Roof of a spraying drone's hub, 200 a year. Datum: hub axis, y aft. Arms point to 22.5° + 45°k.

- Eight hinge brackets, 34 mm wide: M3 at 196.5 and 226.5 mm along each arm line, 13.5 mm to both sides. Each pushes inward with 0.8 kN.
- Eight M3 spacers: radius 105, at 45°k.
- Eight wall panels, facing 45°k. Each has two tabs, 10 x 0.91 mm, 182.2 out and 48.0 to either side, splayed 33° from that direction.
- Dome: eight press nuts (4.2 mm holes), radius 162.5, on the arm lines.
- A 5 mm thick latch hook on each arm line swings up and outward from radius 185.
- Mast foot, 20 mm across: M4 at y = 190, 1.5 mm pin at y = 182.5.
- Keys reach M3 heads below at x = ±74, y = ±118 and ±142.
- Plugs out to radius 82 are handled from above.

The bracket forces lie in the plane of the plate, so a flat sheet carries them. It is routed from 2.5 mm fibre laminate, with every feature cut straight through.

Eight lobes reach 234 mm out, which leaves about 6 mm beyond the outer bracket holes. Between the lobes the corners have 20 mm radii, because the plate is most strained there.

Each latch hook gets a 7 mm slot from radius 180. It is open at the rim, since a closed slot would trap the hook as the arm folds. The panel slots are 11.2 x 1.25 mm, so that sixteen tabs find their places together.

A 170 mm well in the middle gives hands access to the plugs. The 7 mm holes pass an M3 button head as well as its key. At the tail a 24 mm wide tab carries the mast foot with 2 mm to spare on each side, and the small pin hole stops the foot from turning.

The model, in build123d:

```python
"""Upper plate."""

import math
from build123d import *

M3_CLEAR = 3.4
M4_CLEAR = 4.5
CORNER = 3.3  # milled inside corners
ARMS = 8
SECTOR = 360 / ARMS
ARM_ANGLES = [-90 + SECTOR / 2 + SECTOR * k for k in range(ARMS)]  # from the front right arm, anticlockwise
FLAT_ANGLES = [a - SECTOR / 2 for a in ARM_ANGLES]  # from the nose
PLATE_T = 2.5
HUB_FLAT, FLAT_W, WING_ANGLE, LOBE_R, BAY_R = 160, 60, 57, 234, 20
WELL_D = 170  # cable well in the upper plate
SPACER_R = 105
PANEL_INSET = 3
TAB_AT = 30
SLOT_W = 1.25
SLOT_L = 11.2
DOME_SCREW_R = 162.5
PRESS_NUT_D = 4.2
MAST_Y = 190
MAST_TAB_W = 24
MAST_PIN = (1.5, 10)
FOOT_PIN_Y = -7.5
PIVOT_R = 242
BRACKET_SCREWS = [(x, y) for x in (-45.5, -15.5) for y in (-13.5, 13.5)]
HOOK_SLOT_R = 180
HOOK_SLOT_W = 7
HOOP_Y = 130
SADDLE_SCREW = 12
SADDLE_X = 74
ACCESS_D = 7  # passes a gear screw on its key


def turned(point, angle):
    c, s = math.cos(math.radians(angle)), math.sin(math.radians(angle))
    return point[0] * c - point[1] * s, point[0] * s + point[1] * c


def polar(radius, angle):
    return turned((radius, 0), angle)


def near(corners, *points):
    return [min(corners, key=lambda v: math.dist((v.X, v.Y), p)) for p in points]


def holes(points, d):
    """Round holes in the sketch being built."""
    with Locations(points):
        Circle(d / 2, mode=Mode.SUBTRACT)


WING_ROOT = (HUB_FLAT - PANEL_INSET, FLAT_W / 2 + PANEL_INSET * math.tan(math.radians(WING_ANGLE / 2)))
SPACERS = [polar(SPACER_R, a) for a in FLAT_ANGLES]
DOME_SCREWS = [polar(DOME_SCREW_R, a) for a in ARM_ANGLES]
HOOP_SADDLES = [(x, y) for y in (-HOOP_Y, HOOP_Y) for x in (-SADDLE_X, SADDLE_X)]
GEAR_SCREWS = [(x, y + s * SADDLE_SCREW) for x, y in HOOP_SADDLES for s in (-1, 1)]


def on_wing(root, length):
    return root[0] + length * math.sin(math.radians(WING_ANGLE)), root[1] + length * math.cos(math.radians(WING_ANGLE))


def hub_outline():
    """Eight lobes for the brackets, with the screw holes for brackets and spacers and the slots for the panels' tabs."""
    root = (HUB_FLAT, FLAT_W / 2)
    tip = on_wing(root, (LOBE_R - turned(root, -SECTOR / 2)[0]) / math.cos(math.radians(90 - WING_ANGLE - SECTOR / 2)))
    bay = [(tip[0], -tip[1]), (root[0], -root[1]), root, tip]
    tab = on_wing(WING_ROOT, TAB_AT)
    with BuildSketch() as outline:
        Polygon(*[turned(p, a) for a in FLAT_ANGLES for p in bay], align=None)
        corners = outline.vertices().sort_by(lambda v: math.hypot(v.X, v.Y))
        fillet(corners[:2 * ARMS], BAY_R)  # the plate is most strained here
        fillet(near(outline.vertices(), *[(v.X, v.Y) for v in corners[2 * ARMS:]]), CORNER)
        holes([turned((PIVOT_R + x, y), a) for a in ARM_ANGLES for x, y in BRACKET_SCREWS] + SPACERS, M3_CLEAR)
        with Locations([Rot(0, 0, a) * Pos(tab[0], s * tab[1]) * Rot(0, 0, s * (90 - WING_ANGLE)) for a in FLAT_ANGLES for s in (-1, 1)]):
            SlotOverall(SLOT_L, SLOT_W, mode=Mode.SUBTRACT)
    return outline.sketch


with BuildPart() as plate:
    with BuildSketch() as outline:
        add(hub_outline())
        with Locations((0, (HUB_FLAT + MAST_Y - MAST_TAB_W) / 2)):  # tab for the mast
            SlotCenterToCenter(MAST_Y - HUB_FLAT + MAST_TAB_W, MAST_TAB_W, rotation=90)
        fillet(near(outline.vertices(), (-MAST_TAB_W / 2, HUB_FLAT), (MAST_TAB_W / 2, HUB_FLAT)), CORNER)
        holes([(0, 0)], WELL_D)
        holes([(0, MAST_Y)], M4_CLEAR)
        holes([(0, MAST_Y + FOOT_PIN_Y)], MAST_PIN[0] + 0.1)
        holes(DOME_SCREWS, PRESS_NUT_D)
        holes(GEAR_SCREWS, ACCESS_D)
        with PolarLocations(HOOK_SLOT_R, ARMS, ARM_ANGLES[0]):
            SlotOverall(LOBE_R, HOOK_SLOT_W, align=(Align.MIN, Align.CENTER), mode=Mode.SUBTRACT)
    extrude(amount=PLATE_T)

result = plate.part
```
